- In a robot's balancer, a 29.99 mm pin crosses a fork. This piece supports the pin's far end in the fork's cheek, and at the same time clamps a bearing stack on the pin against the pin's shoulder.
- Datum: the cheek's outer face; positive is inward.
- Cheek: 36 mm bore, 28 mm long.
- The pin's end lies at 4 mm. An 11 mm hole runs through the pin for an M10 draw screw from its headed end.
- The stack begins at 30 mm with a bronze ring, 75 mm outside and 30.1 mm inside, with 0.5 mm chamfers.
- Clamping force 25 kN; load across the pin at this cheek 13 kN.
- It goes in from outside, where a spanner must be able to hold it.
- 300 a year.

The piece is both bush and nut. Turned from 42CrMo4, its outside is 35.98 mm and slides in the cheek; its 30.02 mm bore slides on the pin. The cross load presses on the cheek with 13,000 / (36 × 28) = 13 MPa.

The inner end stands at 30 mm, 2 mm past the cheek, so it meets the bronze ring before anything else. The two touch from 31.1 mm, where the ring's chamfer ends, to 35.18 mm, where the sleeve's own 0.4 mm chamfer begins: 212 mm², which carries the 25 kN at about 118 MPa.

The bore stops at 2 mm, which leaves 2 mm in front of the pin's end: the screw can pull the sleeve up without bottoming. The outer end is solid for 15 mm and tapped M10 through, one and a half diameters of thread for the draw screw. Outside the cheek it stands out 13 mm, with two flats 30 mm apart and 10 mm long for the spanner.

CAD program (build123d, mm):

```python
"""Fork sleeve."""

import math
from typing import NamedTuple
from build123d import *

ON = (Align.CENTER, Align.CENTER, Align.MIN)
CENTRE = [(0, 0)]


class Hub(NamedTuple):
    """A circle that an outline wraps."""
    x: float
    y: float
    r: float


class Holes(NamedTuple):
    """Holes in the face that looks toward side, at that level. Spots are the other two coordinates, in x, y, z order."""
    name: str
    side: str
    level: float
    spots: list
    d: float
    depth: float
    kind: str = "drill"  # drill (through), blind, ream, tap or tap through
    counterbore: tuple = ()
    pitch: float = 0
    turn: float = 0  # of the face, about z


class Seat(NamedTuple):
    """A round machined recess from level down to floor; cored is the hole that is there before."""
    name: str
    side: str
    level: float
    spots: list
    d: float
    floor: float
    cored: float = 0
    fit: bool = False
    lead: tuple = ()  # width and length of a lead-in that isn't the usual one


class Flat(NamedTuple):
    """A rectangular patch that is milled down to level, from so high above it."""
    name: str
    side: str
    level: float
    spots: list
    size: tuple
    high: float = 3


LEAD_IN = 0.8
PRESS = 0.02
BALANCER_PLANE = 182
BALANCER_BEARING = (30, 62, 25)
FORK_PIN_D = BALANCER_BEARING[0]
FORK_BORE = 36
FORK_FAR = 128
FORK_SLOT = 52


def outline(nodes, inset=0):
    """A face bounded anticlockwise by lines that wrap each Hub and turn at each corner (x, y, radius)."""
    def tangents(circles):
        ways = []
        for (a, ra), (b, rb) in zip(circles, circles[1:] + circles[:1]):
            ways.append((b - a).normalized().rotate(Axis.Z, math.degrees(math.asin((ra - rb) / (b - a).length))))
        return ways

    def left(way):
        return Vector(-way.Y, way.X)

    ways = tangents([(Vector(n[0], n[1]), n.r if isinstance(n, Hub) else 0) for n in nodes])
    arcs = []
    for node, before, after in zip(nodes, ways[-1:] + ways, ways):
        centre, r = Vector(node[0], node[1]), node[2]
        turn = math.degrees(math.atan2(before.cross(after).Z, before.dot(after)))
        if isinstance(node, Hub):
            turn %= 360
        else:
            r = math.copysign(r, turn)
            centre += left(before) * r - before * (r * math.tan(math.radians(turn / 2)))
        arcs.append([centre - left(before).rotate(Axis.Z, turn * k / 2) * (r - inset) for k in range(3)])
    edges = []
    for arc, following in zip(arcs, arcs[1:] + arcs[:1]):
        if (arc[0] - arc[2]).length > 1e-6:
            edges.append(Edge.make_three_point_arc(*arc))
        edges.append(Edge.make_line(arc[2], following[0]))
    return Face(Wire(edges))


def oblong(x0, x1, y0, y1, r=0):
    return [(x0, y0, r), (x1, y0, r), (x1, y1, r), (x0, y1, r)]


def prism(nodes, start, end, plane=Plane.XY, edge=0, inset=0):
    """An outline drawn out from start to end along the plane's normal, with rounded edges."""
    with BuildPart() as body:
        extrude(plane.offset(start) * outline(nodes, inset), amount=end - start, dir=plane.z_dir)
        if edge:
            ends = body.faces().filter_by(plane)
            fillet(ends.edges(), edge)
    return body.part


def turned(profile):
    """A body of revolution about z through the points (radius, z)."""
    with BuildPart() as body:
        with BuildSketch(Plane.XZ):
            Polygon(*profile, align=None)
        revolve(axis=Axis.Z)
    return body.part


def on_face(side, level, spot):
    """The place of a spot on a face, with z pointing out of the metal."""
    axis, point, normal = "XYZ".index(side[1]), list(spot), [0, 0, 0]
    point.insert(axis, level)
    normal[axis] = 1 if side[0] == "+" else -1
    return Plane(tuple(point), (0, 1, 0) if axis == 0 else (1, 0, 0), tuple(normal)).location


def mouths(cut):
    turn = Rot(0, 0, cut.turn if isinstance(cut, Holes) else 0)
    return [turn * on_face(cut.side, cut.level, spot) for spot in cut.spots]


def cutters(cut):
    """What a machined feature takes away."""
    if isinstance(cut, Flat):
        tool = prism(oblong(-cut.size[0] / 2, cut.size[0] / 2, -cut.size[1] / 2, cut.size[1] / 2, 9.5), 0, cut.high + 2)
    elif isinstance(cut, Seat):
        r, deep, (wide, long) = cut.d / 2, abs(cut.level - cut.floor), cut.lead or (LEAD_IN, LEAD_IN)
        tool = turned([(0, -deep), (r, -deep), *([(r, -long), (r + wide, 0)] if cut.fit else [(r, 0)]), (0, 0)])
    else:
        mouth = [(cut.d / 2, 0)]
        if cut.counterbore:
            wide, deep = cut.counterbore
            mouth = [(cut.d / 2, -deep), (wide / 2, -deep), (wide / 2, 0)]
        tip = 0.3 * cut.d * (cut.kind == "blind")
        tool = turned([(0, -cut.depth - tip), (cut.d / 2, -cut.depth), *mouth, (0, 0)])
    return [mouth * tool for mouth in mouths(cut)]


def machined(blank, cuts):
    with BuildPart() as piece:
        add(blank)
        add([tool for cut in cuts.values() for tool in cutters(cut)], mode=Mode.SUBTRACT)
    return piece.part


def features(*cuts):
    return {cut.name: cut for cut in cuts}


def chamfered(profile, c, only_at):
    """A stepped profile, drawn anticlockwise, with its square outer corners broken: all, or those at one level."""
    points = []
    for before, point, after in zip(profile[-1:] + profile, profile, profile[1:] + profile[:1]):
        a, b = Vector(*point) - Vector(*before), Vector(*after) - Vector(*point)
        if point[0] and only_at in (None, point[1]) and a.normalized().cross(b.normalized()).Z > 0.99:
            points += [(p.X, p.Y) for p in (Vector(*point) - a.normalized() * c, Vector(*point) + b.normalized() * c)]
        else:
            points.append(point)
    return points


def stepped(outside, inside=(), c=LEAD_IN, only_at=None):
    """The profile of steps (diameter, from z, to z), each list from the bottom up; a gap between two steps is a cone."""
    bore = [(d / 2, z) for d, *ends in inside for z in ends] or [(0, outside[0][1]), (0, outside[-1][2])]
    return chamfered([(d / 2, z) for d, *ends in outside for z in ends] + bore[::-1], c, only_at)


SPACER_BACK = FORK_SLOT / 2 - 2
SLEEVE_TOP, SLEEVE_NUT, SLEEVE_FLATS = BALANCER_PLANE - SPACER_BACK - FORK_FAR, (-13, 2), (30, 10)  # from the fork's far face; the flats' width and height
FORK_SLEEVE = stepped([(FORK_BORE - PRESS, SLEEVE_NUT[0], SLEEVE_TOP)], [(0, *SLEEVE_NUT), (FORK_PIN_D + PRESS, SLEEVE_NUT[1], SLEEVE_TOP)], 0.4)
FORK_SLEEVE_CUTS = features(Holes("thread", "-Z", SLEEVE_NUT[0], CENTRE, 10, SLEEVE_NUT[1] - SLEEVE_NUT[0], "tap through"))

with BuildPart() as nut:
    add(turned(FORK_SLEEVE))
    with Locations(*[(0, a * (SLEEVE_FLATS[0] / 2 + 5), SLEEVE_NUT[0]) for a in (1, -1)]):
        Box(FORK_BORE, 10, SLEEVE_FLATS[1], align=ON, mode=Mode.SUBTRACT)

result = machined(nut.part, FORK_SLEEVE_CUTS)
```
